Something has to keep the front wheels on a small toy car. Each wheel turns on a fixed, plain steel rod, 1.40 mm (+0 / -0.032), with 0.2 mm chamfers at its ends. The wheel's hub is about 4.4 mm across at its end face, has a 1.6 mm bore, and rubs lightly on your part as it spins.

Take your part's inner face as the datum: the rod goes on for 3.1 mm beyond it. The rod's end must stay exposed, because it rests on the bench while the part at the other end is fitted. The tyre is 10.8 mm across, so stay well inside that.

The builder has a small hammer and sets the wheel's 0.4 mm of end play by eye. A 3 N pull must not bring it off, even at 50 °C on a windowsill. Children will handle it. We need 10,000 a year.

The end play is set by eye, so the part must stop anywhere along a plain rod. A press fit does that with no groove or clip. It is moulded in PP, which stretches over the rod without splitting.

The bore is 1.3 mm, held to +0.04 / -0.05. The widest, 1.34, still grips the thinnest rod, 1.368. PP creeps, so I count on only 8 MPa of lasting pressure: over 8.4 mm² at a friction of 0.2 that holds 13 N. At 50 °C the loosest fit may keep only about 4 N, which is to be tested.

It is 2.2 mm high, so 0.9 mm of rod stays exposed. At 6.4 mm across it covers the hub's end face. The flat inner face has a 0.3 mm lead-in to start it on the rod. The outside is a dome with a rounded edge, smooth to the fingers, and its rim has 3 degrees of draft.

The model, in build123d:

```python
"""Retainer."""

import math
from build123d import *

def tan(degrees):
    return math.tan(math.radians(degrees))


RETAINER_D, RETAINER_H, RETAINER_RIM, RETAINER_CROWN, RETAINER_DOME, RETAINER_EDGE = 6.4, 2.2, 0.7, 2, 3.5, 0.6
RETAINER_BORE, RETAINER_LEAD_IN, RETAINER_DRAFT = 1.3, 0.3, 3  # tapped onto the plain rod as far as the wheel's float allows


def vertices_at(shape, points):
    return [v for v in shape.vertices() if any(math.dist((v.X, v.Y), p) < 1e-3 for p in points)]


bore, rim = (RETAINER_BORE / 2, 0), (RETAINER_D / 2 - RETAINER_RIM * tan(RETAINER_DRAFT), RETAINER_RIM)
crown = (RETAINER_CROWN / 2, RETAINER_H)
with BuildPart() as retainer:
    with BuildSketch(Plane.XZ) as section:
        with BuildLine():
            Polyline(crown, (RETAINER_BORE / 2, RETAINER_H), bore, (RETAINER_D / 2, 0), rim)
            RadiusArc(crown, rim, RETAINER_DOME)
        make_face()
        fillet(vertices_at(section, [rim]), RETAINER_EDGE)
        chamfer(vertices_at(section, [bore]), RETAINER_LEAD_IN)
    revolve(axis=Axis.Z)

result = retainer.part
```
